This part holds the worm, its bearings and the motor that tilt a robot's cameras. Datum: worm axis, level, at the point straight below the worm wheel's axis.

- Wheel: 63 mm across, 10 mm thick, centre 39 mm above the worm axis.
- Worm: 20 mm across, within 20 mm of the datum each way. Two flanged bearings, 8 x 22 x 7, with flanges seated 30 mm out.
- Motor: 42 mm square, 40 long, 22 mm spigot, M3 on a 31 mm square. Its shaft is parallel to the worm, 39.5 mm away, adjustable by 1 mm each way for the belt.
- Mounting pads 72 mm below the axis, with 0.5 mm of shims on them to set the mesh: M4 screws from below at ±13 across, ±26 along; two 4 mm pins at ±14 along.
- The head's wall stands 22 mm to one side. Round the wheel's axis a boss on it, 82 mm across, comes to 18.5 mm, and the bearing cartridge in it, 62 mm across, to 8 mm. From 22 mm on, the other side is taken by another drive and cables.
- Load: 400 N along the worm, both ways. The mesh must stay true.
- Dry, inside the head; 300 a year.

With 22 mm free on each side there is no room for the motor beside the worm, so it goes underneath, between worm and foot. That makes the cheeks tall. One plain cheek, 40 x 8 mm and free above the floor for 65 mm, would bend about 0.3 mm under 400 N and spoil the mesh.

I therefore close the frame. A trough under the worm ties the two cheeks together, and a 6 mm floor does so at the foot. The motor enters sideways through a 52 x 44 mm window between them. A slot in one cheek lets its shaft in, and longer holes give the belt its 1 mm each way.

It is milled from a 6061 block, with both bearing seats bored in one line. The cheeks stop 15 mm above the axis, which clears the wheel's rim by 1 mm. Four M4 threads, 9 mm deep, hold the foot, and two reamed holes keep the worm in the wheel's plane.

CAD program (CadQuery, mm):

```python
"""Tilt carrier."""

import cadquery as cq

PITCH = {3: 0.5, 4: 0.7, 5: 0.8, 6: 1, 8: 1.25, 10: 1.5}
TAP_DRILL = {3: 2.5, 4: 3.3, 5: 4.2, 6: 5, 8: 6.8, 10: 8.5}
PRESS = 0.01  # the grip of a bearing's seat (N7); the bearing's flange stops it on the cheek
DOWEL_SLIP_D = 4.05


def grid(x, y, centre=(0, 0)):
    """Four places, x and y to each side of the centre."""
    return [(centre[0] + i * x, centre[1] + j * y) for i in (-1, 1) for j in (-1, 1)]


HEAD_PAD_Z = 9
MODULE = 1
WHEEL_TEETH = 60
WORM_PD = 18
WORM_CENTRES = (MODULE * WHEEL_TEETH + WORM_PD) / 2
WORM_BEARING_D = 22
CHEEK_IN, CHEEK_OUT, CARRIER_FLOOR, MOTOR_SLOT_W, CARRIER_THREAD_L = 22, 30, 6, 6, 9
STEPPER_SIDE = 42
STEPPER_SPIGOT = 22
BELT_CENTRES = 39.5
BELT_TRAVEL, STEPPER_SLOT_W = 1, 3.5  # the motor slides each way to tension its belt
SHIM_T = 0.5  # shims between the pads and the foot, which set the mesh
TILT_Z = 120
TILT_WORM_Z = TILT_Z - WORM_CENTRES
FOOT_Y = HEAD_PAD_Z + SHIM_T - TILT_WORM_Z
MOTOR_Y = -BELT_CENTRES
# seen along the worm, y up
LINE = [(-20, FOOT_Y), (20, FOOT_Y), (20, -18), (14, 6), (7, 15), (-7, 15), (-14, 6), (-20, -18)]
SCREWS_X = 13
CHEEK_MID = (CHEEK_IN + CHEEK_OUT) / 2
TROUGH_TOP, MOTOR_WINDOW_R = -6, 4  # a trough under the tilt worm ties its carrier's tall cheeks together
CARRIER_DOWELS = [(0, -14), (0, 14)]  # keep the tilt worm in its wheel's plane


def block(xs, ys, zs):
    return cq.Workplane("XY").box(
        xs[1] - xs[0], ys[1] - ys[0], zs[1] - zs[0], centered=False
    ).translate((xs[0], ys[0], zs[0]))


def blind_depth(d, depth):
    return depth + 2 * PITCH[d]


def carrier():
    """A U that holds a worm's bearings and its stepper."""
    body = cq.Workplane("XY").polyline(LINE).close().extrude(CHEEK_OUT, both=True).edges("|Z").fillet(2)
    body = body.cut(block((-60, 60), (TROUGH_TOP, 60), (-CHEEK_IN, CHEEK_IN)))
    body = body.cut(cq.Workplane("XY").circle((WORM_BEARING_D - PRESS) / 2).extrude(CHEEK_OUT, both=True))

    spigot_w = STEPPER_SPIGOT + 0.2
    for w, at in ((spigot_w, [(0, MOTOR_Y)]), (STEPPER_SLOT_W, grid(15.5, 15.5, (0, MOTOR_Y)))):
        slots = (
            cq.Workplane("XY", origin=(0, 0, CHEEK_IN))
            .pushPoints(at)
            .slot2D(2 * BELT_TRAVEL + w, w, 90)
            .extrude(CHEEK_OUT - CHEEK_IN)
        )
        body = body.cut(slots)
    # lets the motor's shaft in
    body = body.cut(
        block((-60, 0), (MOTOR_Y - MOTOR_SLOT_W / 2, MOTOR_Y + MOTOR_SLOT_W / 2), (CHEEK_IN, CHEEK_OUT))
    )

    # Blind threads that go up from the foot, with the drill's run-out beyond them.
    screws = grid(SCREWS_X, CHEEK_MID)
    foot = cq.Workplane("XZ", origin=(0, FOOT_Y, 0))
    for d, depth in ((4, CARRIER_THREAD_L), (TAP_DRILL[4], blind_depth(4, CARRIER_THREAD_L))):
        body = body.cut(foot.pushPoints(screws).circle(d / 2).extrude(-depth))
    return body


def motor_window():
    """Its round corners lie beyond the stepper's travel."""
    return (
        cq.Workplane("XY")
        .box(2 * STEPPER_SIDE, STEPPER_SIDE + 2 * (BELT_TRAVEL + MOTOR_WINDOW_R), 2 * CHEEK_IN)
        .edges("|X")
        .fillet(MOTOR_WINDOW_R)
        .translate((0, MOTOR_Y, 0))
    )


dowels = (
    cq.Workplane("XZ", origin=(0, FOOT_Y, 0))
    .pushPoints(CARRIER_DOWELS)
    .circle(DOWEL_SLIP_D / 2)
    .extrude(-CARRIER_FLOOR)
)

result = carrier().cut(motor_window()).cut(dowels)
```
